- Joins a robot's elbow drive (J3) to its forearm roll drive (J4), out at the end of the upper arm.
- Datum: J3 axis at the motor's face, y = 0; x forward, y left, z up.
- J3 reducer: face at y −50, body 108, twelve M6 on 121. The upper arm covers this side.
- J3 motor: face at y 0, pilot 70, four M6 on 100, flange 114 over its corners.
- J4 axis: along x at z 195. Roller bearing 80 x 120 x 16 from x 163; seal 90 x 110 x 12 ending at x 195; rear cover at x 80, spigot 139, eight M5 on 153.
- J4 motor: pilot 40, four M4 on 70, axis at x 131, 40 off J4 on its upper left, pointing 45° down to the left, face 100 out.
- J4 pinion, on the motor's axis: two bearings 15 x 32 x 9, starting 15 inside the motor's face, held by a ring nut M35 x 1.5.
- A 19 mm cable enters from the right at x 148, z 8, and fans out.
- J3 peak 610 N m; a stop buffer 90 from J3 brings up to 21 kN.
- Grease inside. 3,000 a year.

Two joints at right angles and a motor at 45° have to hold their places to each other, and every kilogram here loads the shoulder. One aluminium casting does both. Sand cores form the two main bores and the undercut below the pinion case, and machining from six sides finishes the seats.

The reducer's screws must go in from the motor's side, because the arm covers the other. They pass through the 50 mm hub, with heads sunk 7 mm so that the motor's flange can lie over them.

The drum is 170 mm outside at its fullest. Round the 139 mm bore that leaves about 14 mm at the rear face, room for the cover's M5 threads. A web 46 mm thick ties drum to hub. I pocket it to a 14 mm floor, which saves weight and gives the cable's leads space to spread. A lug on the arm's side, 77 to 106 mm from J3, meets the stop buffer. Each gear room has a threaded grease inlet and outlet.

The model, in CadQuery:

```python
"""Elbow housing."""

import math
import cadquery as cq

ELBOW_RISE = 195
ARM_Y = -72  # the upper arm's two machined faces
STOCK = 2.5  # on cast faces that are machined
DRAFT = 2
LEAD = 0.5  # lead-in chamfer
RAMP, RAMP_ANGLE = 2, 30  # the lead-in of a bore that an O-ring enters
TIGHT = 0.01  # a bearing ring's mean interference: thin rings bear no more, so some slide in, and shoulders, shims and retainers hold each bearing
NIP = 0.2  # a crossed roller bearing's outer ring stands so far proud of its seat, and its retainer clamps it
SHIM_T = 0.5  # each gear's shim, chosen from 0.2 to 0.8 as its mesh is set
FINE_PITCH, NOTCH_W = 1.5, 3
PITCH = {3: 0.5, 4: 0.7, 5: 0.8, 6: 1, 8: 1.25, 10: 1.5, 12: 1.75, 16: 2}
PX, NX, PY, NY, PZ, NZ = (cq.Vector(*v) for v in ((1, 0, 0), (-1, 0, 0), (0, 1, 0), (0, -1, 0), (0, 0, 1), (0, 0, -1)))
XY, XZ = cq.Plane.named("XY"), cq.Plane.named("XZ")


class Holes:
    """Like holes in one face. kind: clear (through), tap or tap through; sink: a counterbore's diameter and depth."""

    def __init__(self, name, at, out, d, depth, kind="clear", sink=()):
        self.name, self.at, self.out = name, at, out
        self.d, self.depth, self.kind, self.sink = d, depth, kind, sink


class Seat:
    """A stepped bore: (diameter, depth) from the mouth inward; ramp: an O-ring enters it."""

    def __init__(self, name, at, out, steps, ramp=False):
        self.name, self.at, self.out = name, at, out
        self.steps, self.ramp = steps, ramp


class Notch:
    """A zero mark, cut from a point out through the rim of a machined face. Each axis has two, which line up at its zero."""

    def __init__(self, name, at, out, run, depth=1.5):
        self.name, self.at, self.out = name, at, out
        self.run, self.depth = run, depth


class Pad:
    """Faces that are milled flat: round (a diameter) or oblong (two sizes), with the height that is cut away."""

    def __init__(self, name, at, out, size, high=STOCK + 1):
        self.name, self.at, self.out = name, at, out
        self.size, self.high = size, high


def polar(r, angle):
    return r * math.cos(math.radians(angle)), r * math.sin(math.radians(angle))


def facing(at, out):
    """The plane at that point which looks along out."""
    return cq.Plane(at, PY if abs(out.x) > 0.9 else PX - out * out.x, out)


def pitch_circle(at, axis, d, count):
    """Points round an axis; they straddle the first axis."""
    return [facing(at, axis).toWorldCoords(polar(d / 2, (k + 0.5) * 360 / count)) for k in range(count)]


def corners(a, b):
    return [(a, b), (-a, b), (-a, -b), (a, -b)]


def oblong(x0, x1, y0, y1, r):
    return [(x0, y0, r), (x1, y0, r), (x1, y1, r), (x0, y1, r)]


# AC servo motor 90, 200 V 1 kW, 3 N m, 5000 rpm, 24 V brake, absolute encoder, shaft seal
ELBOW_MOTOR_PILOT, ELBOW_MOTOR_CIRCLE = 70, 100
# AC servo motor 60, 200 V 400 W, 0.9 N m, 5000 rpm, 24 V brake, absolute encoder, shaft seal
ROLL_MOTOR_PILOT, ROLL_MOTOR_CIRCLE = 40, 70
# cycloidal reducer 133, 108 to 1, 245 N m, with angular contact bearings and seal
J3_UNIT_FLANGE_D, J3_UNIT_FLANGE_Z, J3_UNIT_BODY_D, J3_UNIT_CASE_CIRCLE = 133, 22, 108, 121
UNIT_BOLTS = 12
J4_SET_OFFSET, J4_SET_APEX = 40, 95  # of the pinion's axis; from the pinion's tail to the ring's axis
PINION_BEARING, PINION_TAIL, PINION_WAY = (15, 32, 9), 10, 26
PAIR_W = 2 * PINION_BEARING[2]
RING_NUT_D = 35
HUB_R, J3_CASE_Y = 72, ARM_Y + J3_UNIT_FLANGE_Z
DRUM_X0 = 80
DRUM_X1 = 195
DRUM_R = 85
DRUM_BORE = 139
RING_D = 124
DRUM = [(0, DRUM_X0 - STOCK), (DRUM_R - 2, DRUM_X0 - STOCK), (DRUM_R, 92, 30), (DRUM_R, 146, 40), (62, DRUM_X1 + STOCK), (0, DRUM_X1 + STOCK)]
WEB = [(25, -66, 5), (188, -28, 26), (188, 42, 50), (172, 84, 30), (184, 150, 5), (86, 150, 5), (80, 84, 22), (10, 64, 5)]
WEB_POCKET = [(124, -30, 10), (170, -18, 10), (170, 26, 10), (124, 34, 10)]  # under the J3 cover; the arm cable's leads fan out in it
WEB_T, WEB_FLOOR = 46, 14
GLAND_AT = (148, -WEB_T - 1, 8)
GLAND_WAY = 32
GLAND_SCREWS = [(-25, 0), (25, 0)]
GLAND_THREADS = Holes("gland screws", [cq.Vector(*GLAND_AT) + PX * x for x, _ in GLAND_SCREWS], NY, 5, 10.5, "tap")
J4_BEARING = (80, 120, 16)
J4_SEAL = (90, 110, 12)
J4_BEARING_X = 163
J4_PINION_X = 131
J4_FLOOR_X = J4_BEARING_X + NIP
ROLL_TILT, ROLL_SEAT = 45, 100
ROLL_WAY, ROLL_UP = cq.Vector(0, *polar(1, -ROLL_TILT)), cq.Vector(0, *polar(1, 90 - ROLL_TILT))
ROLL_FACE = facing(cq.Vector(J4_PINION_X, 0, ELBOW_RISE) + ROLL_UP * J4_SET_OFFSET + ROLL_WAY * ROLL_SEAT, ROLL_WAY)
ROLL_PAD = oblong(-43, 66, -45, 47, 8)
ROLL_COVER_SCREWS = [(x, y) for x in (-37, 60) for y in (-39, 41)]
J3_COVER_SCREWS = [(-61, -34.5), (51, -65), (121, 45), (180, 0)]
HUB_CLIP, REAR_PAD = (-8, -19, 78), (-HUB_R - 3, -21, 0)
BRACKET_SCREWS = [(x, 0, -17) for x in (82, 112)]


def drop(half, nose):
    knee, tip = min(50, 0.42 * nose), 0.42 * half
    return [(-half, -half, 0.84 * half), (knee, -half, half), (nose, -tip, 0.8 * tip), (nose, tip, 0.8 * tip), (knee, half, half), (-half, half, 0.84 * half)]


J3_RIM = drop(72, 187)
STAY_THREADS = Holes("stay screws", [cq.Vector(*REAR_PAD) + PZ * z for z in (-26, 26)], NX, 5, 9.5, "tap")
J4_PAIR_Z = ROLL_SEAT - J4_SET_APEX + PINION_TAIL
J3_CASE_BOLTS = Holes("J3 case bolts", pitch_circle((0, 0, 0), PY, J3_UNIT_CASE_CIRCLE, UNIT_BOLTS), PY, 6.6, -J3_CASE_Y, sink=(11, 7))
ELBOW_PLUGS = [Holes("J4 grease", [cq.Vector(142, 0, ELBOW_RISE) + cq.Vector(0, *polar(DRUM_R, 50))], cq.Vector(0, *polar(1, 50)), 10, 16, "tap through"),
               Holes("J3 grease", [REAR_PAD], NX, 10, 22, "tap through"),
               Holes("J4 grease outlet", [(120, -DRUM_R, ELBOW_RISE)], NY, 10, 16, "tap through"), Holes("J3 grease outlet", [(0, -22, -HUB_R)], NZ, 10, 19, "tap through")]
ELBOW_CUTS = [
    Pad("J3 motor face", [(57, 0, 0)], PY, (272, 150)),
    Seat("J3 motor pilot", (0, 0, 0), PY, [(ELBOW_MOTOR_PILOT, 19)]),
    J3_CASE_BOLTS,
    Holes("J3 motor screws", pitch_circle((0, 0, 0), PY, ELBOW_MOTOR_CIRCLE, 4), PY, 6, 12, "tap"),
    Holes("J3 cover screws", [(x, 0, z) for x, z in J3_COVER_SCREWS], PY, 4, 11, "tap"),
    Pad("J3 case face", [(0, J3_CASE_Y, 0)], NY, (148,)),
    Seat("J3 reducer seat", (0, J3_CASE_Y, 0), NY, [(J3_UNIT_BODY_D, 34)], ramp=True),
    Pad("rear cover face", [(DRUM_X0, 0, ELBOW_RISE)], NX, (172,)),
    Seat("gear case", (DRUM_X0, 0, ELBOW_RISE), NX, [(DRUM_BORE, J4_FLOOR_X - DRUM_X0)], ramp=True),
    Seat("J4 bearing seat", (J4_FLOOR_X, 0, ELBOW_RISE), NX, [(J4_BEARING[1] - TIGHT, J4_BEARING[2] - NIP)]),
    Holes("rear cover screws", pitch_circle((DRUM_X0, 0, ELBOW_RISE), PX, 153, 8), NX, 5, 13, "tap"),
    Holes("retainer screws", pitch_circle((J4_FLOOR_X, 0, ELBOW_RISE), PX, 129, 8), NX, 4, 8.5, "tap"),
    Pad("seal face", [(DRUM_X1, 0, ELBOW_RISE)], PX, (130,)),
    Seat("J4 seal seat", (DRUM_X1, 0, ELBOW_RISE), PX, [(J4_SEAL[1], J4_SEAL[2])]),
    Pad("gland seat", [GLAND_AT], NY, (74, 50)),
    Seat("cable way", GLAND_AT, NY, [(GLAND_WAY, WEB_FLOOR + 2)]),
    GLAND_THREADS,
    Pad("J4 motor face", [ROLL_FACE.toWorldCoords((11.5, 1))], ROLL_WAY, (120, 102)),
    Seat("J4 pinion bore", ROLL_FACE.origin, ROLL_WAY, [(ROLL_MOTOR_PILOT, 3), (RING_NUT_D, J4_PAIR_Z - 1), (RING_NUT_D - FINE_PITCH, J4_PAIR_Z + 1), (PINION_BEARING[1], J4_PAIR_Z + PAIR_W + SHIM_T), (PINION_WAY, 58)]),
    Holes("J4 motor screws", pitch_circle(ROLL_FACE.origin, ROLL_WAY, ROLL_MOTOR_CIRCLE, 4), ROLL_WAY, 4, 11, "tap"),
    Holes("J4 cover screws", [ROLL_FACE.toWorldCoords(p) for p in ROLL_COVER_SCREWS], ROLL_WAY, 4, 10.5, "tap"),
    Pad("top seat", [HUB_CLIP], PZ, (42, 50)),
    Holes("bracket screws", BRACKET_SCREWS, PY, 5, 11, "tap"),
    Pad("rear pad", [REAR_PAD], NX, (50, 90)),
    STAY_THREADS,
    Notch("J3 zero", (1 - J3_UNIT_FLANGE_D / 2, J3_CASE_Y, 0), NY, NX * 9, 3),
    Notch("J4 zero", (DRUM_X1, 0, ELBOW_RISE + RING_D / 2 - 1), PX, PZ * 7, 3),
    Holes("top clip screw", [HUB_CLIP], PZ, 6, 11, "tap"),
    *ELBOW_PLUGS]


def bends(points):
    """For each corner (x, y, radius): where its arc starts, its middle, and where it ends."""
    out = []
    for before, here, after in zip(points[-1:] + points[:-1], points, points[1:] + points[:1]):
        p, r = cq.Vector(*here[:2]), here[2] if len(here) > 2 else 0
        if not r:
            out.append((p, p, p))
            continue
        u, v = (cq.Vector(*before[:2]) - p).normalized(), (cq.Vector(*after[:2]) - p).normalized()
        half = u.getAngle(v) / 2
        out.append((p + u * (r / math.tan(half)), p + (u + v).normalized() * (r / math.sin(half) - r), p + v * (r / math.tan(half))))
    return out


def outline(points, on=XY, z=0):
    """A closed wire through corners (x, y) or (x, y, radius), at a height over the plane."""
    arcs = bends(points)
    wire = cq.Workplane(on).workplane(offset=z).moveTo(arcs[0][0].x, arcs[0][0].y)
    for (a, m, b), (following, _, _) in zip(arcs, arcs[1:] + arcs[:1]):
        if (b - a).Length > 1e-5:
            wire = wire.threePointArc((m.x, m.y), (b.x, b.y))
        if (following - b).Length > 1e-5:
            wire = wire.lineTo(following.x, following.y)
    return wire.close()


def inset(points, by):
    """The same corners, moved inward."""
    turn = math.copysign(1, sum(a[0] * b[1] - b[0] * a[1] for a, b in zip(points, points[1:] + points[:1])))
    out = []
    for before, here, after in zip(points[-1:] + points[:-1], points, points[1:] + points[:1]):
        p = cq.Vector(*here[:2])
        u, v = (p - cq.Vector(*before[:2])).normalized(), (cq.Vector(*after[:2]) - p).normalized()
        q = p + PZ.cross(u + v) * (turn * by / (1 + u.dot(v)))
        out.append((q.x, q.y, *(r and max(r - by * turn * math.copysign(1, u.cross(v).z), 1) for r in here[2:])))
    return out


def lean(height, angle=DRAFT):
    return abs(height) * math.tan(math.radians(angle))


def slab(points, z0, z1, on=XY):
    return outline(points, on, z0).extrude(z1 - z0)


def lofted(*outlines):
    return cq.Workplane(obj=cq.Solid.makeLoft([o.val() for o in outlines], True))


def drafted(points, z0, z1, on=XZ, angle=DRAFT):
    """A block that narrows from z0 to z1."""
    return lofted(outline(points, on, z0), outline(inset(points, lean(z1 - z0, angle)), on, z1))


def spun(profile, on=XY):
    """A profile of (radius, height) or (radius, height, fillet), revolved about the plane's normal."""
    return outline(profile, cq.Plane(on.origin, on.xDir, on.yDir * -1)).revolve(360, (0, 0), (0, 1))


def disc(d, z0, z1, on=XY):
    return spun([(0, z0), (d / 2, z0), (d / 2, z1), (0, z1)], on)


def blended(body, part, r):
    """Joins a part to the body, and fillets the edges where they meet."""
    own = cq.Compound.makeCompound(body.edges().vals() + part.edges().vals())
    return (
        body.union(part)
        .edges()
        .filter(lambda e: own.distance(cq.Vertex.makeVertex(*e.positionAt(0.4).toTuple())) > 1e-3)
        .fillet(r)
    )


def lead_in(seat):
    """The length of a seat's lead-in, and its angle to the axis."""
    return (RAMP, RAMP_ANGLE) if seat.ramp else (LEAD, 45)


def machined(body, cuts):
    """Cuts pads, seats, holes and notches out of the body."""
    for cut in cuts:
        if isinstance(cut, Notch):
            r = NOTCH_W / 2
            body = body.cut(slab(oblong(-r, cut.run.Length + r, -r, r, r), -cut.depth, LEAD, cq.Plane(cut.at, cut.run, cut.out)))
            continue
        if isinstance(cut, Pad) and len(cut.size) == 1:
            tool = disc(cut.size[0], 0, cut.high)
        elif isinstance(cut, Pad):
            tool = slab([(x, y, 10) for x, y in corners(cut.size[0] / 2, cut.size[1] / 2)], 0, cut.high)
        elif isinstance(cut, Seat):
            r, tops = cut.steps[0][0] / 2, [lead_in(cut)[0]] + [depth for _, depth in cut.steps]
            tool = spun([(0, 0), (r + lean(*lead_in(cut)), 0), *[(d / 2, -z) for (d, depth), top in zip(cut.steps, tops) for z in (top, depth)], (0, -tops[-1])])
        else:
            r = cut.d / 2
            mouth = [(cut.sink[0] / 2, LEAD), (cut.sink[0] / 2, -cut.sink[1]), (r, -cut.sink[1])] if cut.sink else [(r, LEAD)]
            point = [(0, -cut.depth)]
            if cut.kind == "tap":
                drill, deep = round(cut.d - PITCH[cut.d] + 0.01, 1), cut.depth + 2 * PITCH[cut.d]
                point = [(drill / 2, -cut.depth), (drill / 2, -deep), (0, -deep - lean(drill / 2, 20))]
            tool = spun([(0, LEAD), *mouth, (r, -cut.depth), *point])
        places = [cut.at] if isinstance(cut, Seat) else cut.at
        body = body.cut(cq.Workplane("XY").newObject([tool.val().moved(cq.Location(facing(p, cut.out))) for p in places]))
    return body


J4_AXIS, J3_AXIS = facing((0, 0, ELBOW_RISE), PX), facing((0, 0, 0), PY)
J3_PAD = inset(J3_RIM, -1.5)


def elbow_casting():
    elbow = drafted(WEB, 0, WEB_T, angle=3).faces("<Y").edges().fillet(2.5)
    elbow = blended(elbow, spun(DRUM, J4_AXIS), 3)
    hub = spun([(0, J3_CASE_Y - STOCK), (HUB_R - 4, J3_CASE_Y - STOCK), (HUB_R - 0.5, J3_CASE_Y + 8, 10), (HUB_R + 1, 0), (0, 0)], J3_AXIS)
    elbow = blended(elbow, hub, 6)
    elbow = (
        elbow.union(drafted(J3_PAD, 0, 20, angle=8))
        .union(drafted(J3_PAD, 0, -STOCK))
        .cut(drafted(WEB_POCKET, -STOCK, WEB_T - WEB_FLOOR, angle=4))
        .union(drafted(oblong(-33, 33, -22, 22, 16), -2, STOCK, facing(GLAND_AT, NY), 8))
    )
    pinion_case = lofted(
        outline(oblong(-40, 26, -43, 43, 14), ROLL_FACE, -ROLL_SEAT + 4),
        outline(oblong(-42, 52, -44, 45, 12), ROLL_FACE, -24),
        outline(ROLL_PAD, ROLL_FACE, -14),
        outline(ROLL_PAD, ROLL_FACE, STOCK),
    )  # J4 pinion case
    elbow = elbow.union(pinion_case)
    lug = drafted([(*polar(r, a), 3) for r, a in ((77, 3), (102, 3), (106, 25), (102, 47), (77, 47), (81, 25))], WEB_T - 4, WEB_T + 14)  # lug for the J3 buffer
    elbow = blended(elbow, lug, 3)
    return (
        elbow.union(drafted(oblong(HUB_CLIP[0] - 11, HUB_CLIP[0] + 11, 56, HUB_CLIP[2] + 3, 2), 0, 36))  # seat for the top clip
        .union(drafted(oblong(REAR_PAD[0] - 3, -58, -33, 33, 2), 0, 36))
        .cut(disc(J3_UNIT_BODY_D - 2 * STOCK, J3_CASE_Y - 5, J3_CASE_Y + 34 - STOCK, J3_AXIS))
        .cut(disc(ELBOW_MOTOR_PILOT - 2 * STOCK, -30, 10, J3_AXIS))
        .cut(disc(DRUM_BORE - 2 * STOCK, DRUM_X0 - 5, J4_BEARING_X - STOCK, J4_AXIS))
        .cut(disc(105, 150, DRUM_X1 + 10, J4_AXIS))
    )


result = machined(elbow_casting(), ELBOW_CUTS)
```
